- End support for a 1.2 m roller brush, at the end without a motor. It must come away with the roller, and close the hood's end against spray.
- Datum: the brush axis, 110 mm above the glass; x towards the hood's outer side, z up.
- Hood end wall: five M5 threads at z 32, x 0, ±54 and ±108. Below z 18 the wall is open from x −133 to 124.
- A fixed 20 mm stub axle passes through on the axis. A flange on the outer face holds it by two M5 screws at x ±32, z 0; there is no access for a spanner inside.
- Load: about 80 N on the stub, 25 mm inboard.
- Stay at least 60 mm above the glass.
- 100 a year, always wet.

A flat plate screwed to the outside of the hood does all three jobs: five screws out at each end and the roller drops with it. It is 4 mm 5052, laser-cut and powder-coated. The stub's moment is only 80 × 0.025 = 2 N m.

The plate runs from x −160 to 140, which overlaps the opening by 27 and 16 mm. Its top edge is at z 46, 14 mm above the screw row. The lower edge dips to z −42 under the stub and rises towards both ends, so it stays 68 mm above the glass.

The centre hole is 20.3 mm: close enough to locate the stub, loose enough to slide over it. At x ±32 the holes take clinch nuts pressed in from the inner face, so the flange's screws need no spanner behind. The five 5.5 mm holes let the plate settle on its row of threads.

The model, in build123d:

```python
"""Bearing plate, drawn about the brush axis: X is the brief's x and Y its z; Z runs inward from the outer face, so the clinch nuts go on the face at Z = 4."""

from build123d import *

CLEAR = {3: 3.4, 4: 4.5, 5: 5.5, 6: 6.6, 8: 9}
CLINCH = {5: (6.4, 8.7, 2), 6: (8.7, 11, 4)}  # self-clinching nuts: shank, body, height
BEARING_BORE = 20
PLATE = 4
ROW = [(54 * k, 32) for k in range(-2, 3)]
AXLE_SCREWS = [(-32, 0), (32, 0)]
HEAD = (Align.CENTER, Align.CENTER, Align.MAX)
X = Vector(1, 0, 0)
Z = Vector(0, 0, 1)


def level(z, up=Z):
    return Plane((0, 0, z), x_dir=X, z_dir=up)


def outline(points, plane=Plane.XY):
    """A sketch through (x, y) or (x, y, corner radius)."""
    area = sum(a[0] * b[1] - b[0] * a[1] for a, b in zip(points, points[1:] + points[:1]))
    with BuildSketch() as sketch:
        Polygon(*[p[:2] for p in (points if area > 0 else points[::-1])], align=None)
        for p in points:
            if p[2:] and p[2]:
                fillet(sketch.vertices().sort_by_distance((*p[:2], 0))[0], p[2])
    return plane * sketch.sketch


def holes(plane, points, d, depth):
    with Locations(plane), Locations(*points):
        Cylinder(d / 2, depth, align=HEAD, mode=Mode.SUBTRACT)


inboard = [(-160, 46, 3), (-160, -18, 4), (-40, -42, 20)]

with BuildPart() as plate:
    extrude(outline([(140, 46, 3), *inboard, (40, -42, 20), (140, -28, 4)]), PLATE)
    holes(level(PLATE), ROW, CLEAR[5], PLATE)
    holes(level(PLATE), AXLE_SCREWS, CLINCH[5][0], PLATE)
    holes(level(PLATE), [(0, 0)], BEARING_BORE + 0.3, PLATE)

result = plate.part
```
